Cows lean on the side covers of a feed wagon. Halfway along each side the covers are screwed to an upright flat bar, 70 × 8 mm, which is held only at its foot, 855 mm below the point of support. This part backs the bar near its top.

- It stands on the hopper's outer wall, a 2.5 mm stainless sheet.
- From that wall to the bar's inner face is 99.5 mm.
- Hopper and bar belong to separate weldments: the hopper is lowered in past the bar, so the two may not be joined or jam.
- Push: 1 kN, straight towards the hopper.
- Washed daily; feed dust must not pile up on it.
- 120 a year.

Without a backing, 1 kN at the top of the bar makes 855 Nm at its foot, and a 70 × 8 mm section yields long before that. The rest turns the push into plain compression.

It is a 6 mm plate of 304, welded to the hopper wall on edge. At 97.5 mm long it stops 2 mm short of the bar: the hopper slides down freely, and the bar bends by only that much before it is supported.

A height of 60 mm spreads the push along the thin wall. The load on 6 × 60 mm is under 3 MPa, so buckling is no question at this length. Standing upright, the plate offers dust only a 6 mm edge. It is lasered, with corners rounded to 2 mm.

The model, in CadQuery:

```python
"""Post rest. Backs the top of the middle post when a cow leans on the covers.
Drawn lying flat: x runs from the hopper wall towards the post, and y points up on the wagon."""

import cadquery as cq

FRAME_X = 590
MID_POST_T = 8
HOPPER_X = 480
WALL_T = 2.5
WALL_X = HOPPER_X + WALL_T
PAD_T = 6

reach = FRAME_X - MID_POST_T - WALL_X - 2
result = (
    cq.Workplane("XY")
    .box(reach, 60, PAD_T)
    .edges("|Z")
    .fillet(2)
    .translate((reach / 2, 0, 0))
)
```
